This part holds a ball screw's two 608 bearings (22 x 7 mm) in a slide's body. One per slide, 1,200 a year.

All positions run rearward from the shoulder inside the body:
- Body: 34 mm H7 bore from 0 to 16, its rear face; M30 x 1 thread from 0 to -12.
- Bearings: outer rings with a 0.1 mm shim from -2.05 to 12.05. A ring with M24 x 1 external thread, 7 long, clamps them from behind.
- End stop: screws in from the front, M18 x 1, nose 7.5 long; its shoulder must sit at -10. The screw's 12 mm collar turns inside, from -7 to -2.
- Belt case: wall from 16 to 20 with a 29 mm bore, to be centred on this part.

Thrust is 180 N and a stop may bring 750 N, both pulling rearward. All threads are tightened to 10 N·m. It is indoors and enclosed.

Belt case, body and bearings must share one axis. The 34 mm seat, the 29 mm spigot and the 22 mm bearing bore are therefore turned in one chucking; the front nose follows in a second. 6061-T6 is strong enough and cuts fast, and inside the body it needs no coating.

The part is 30 mm long. It screws in with 8 mm of M30 x 1 until its shoulder meets the body's, so no length tolerance decides the grip, and the thread takes the rearward loads.

The bearing bore starts 7.95 mm from the front end. It stops 0.55 mm short of the rear bearing's face, so the clamping ring presses on the bearing and not on the holder. The M18 x 1 hole in front takes the end stop and leaves the screw's collar free.

Two flats, 27 mm across, on the last 4 mm take a spanner. The wall over the M24 thread is 1.5 mm there.

CAD program (CadQuery, mm):

```python
"""Bearing holder. z runs rearward from its front end, which lies 10 mm ahead of the body's shoulder.
BODY_L, BEARING_X, OUTER_X and HOLDER_X count from the body's front face."""

import cadquery as cq

LEAD_IN = 0.5
FINE = 1  # pitch of the M30, M24 and M18 threads
RELIEF_W = 2  # thread reliefs
BODY_L = 200
BEARING_X = 182
BEARING_D = 22
SHIM_T = 0.1
OUTER_X = BEARING_X - SHIM_T / 2
HOLDER_X, HOLDER_D, SPIGOT_D, SPIGOT_L, SPIGOT_AF, SLIP = 174, 34, 29, 4.5, 27, 0.04
HOLDER_M = 30
HOLDER_NOSE = 10
HOLDER_RELIEF = 21.5
RETAINER_M = 24
ROD_M = 18
CASE_WALL = 4


def half_section(corners):
    """Sketch of a round piece from its corners (diameter, z)."""
    return cq.Workplane("XZ").polyline([(d / 2, z) for d, z in corners]).close()


def spanner_flats(across, z, length):
    return (
        cq.Workplane("XY", origin=(0, 0, z))
        .pushPoints([(0, across), (0, -across)])
        .rect(2 * across, across)
        .extrude(length)
    )


floor, relief, end = OUTER_X - HOLDER_X, HOLDER_RELIEF, BODY_L + CASE_WALL - HOLDER_X
step, outer, spigot, neck = end - SPIGOT_L, HOLDER_D - SLIP, SPIGOT_D - SLIP, HOLDER_M - 1.5 * FINE
holder = (
    half_section([(ROD_M, 0), (HOLDER_M - 1.4, 0), (HOLDER_M, 0.7), (HOLDER_M, HOLDER_NOSE - RELIEF_W), (neck, HOLDER_NOSE - RELIEF_W),
                  (neck, HOLDER_NOSE), (outer - 1, HOLDER_NOSE), (outer, HOLDER_NOSE + LEAD_IN), (outer, step), (spigot, step),
                  (spigot, end - LEAD_IN), (spigot - 1, end),
                  (RETAINER_M, end), (RETAINER_M, relief + RELIEF_W), (RETAINER_M + 0.3, relief + RELIEF_W), (RETAINER_M + 0.3, relief),
                  (BEARING_D + 1, relief), (BEARING_D, relief - LEAD_IN), (BEARING_D, floor), (ROD_M, floor)])
    .revolve(360, (0, 0, 0), (0, 1, 0))
    .cut(spanner_flats(SPIGOT_AF, end - CASE_WALL, CASE_WALL))
)

result = holder
```
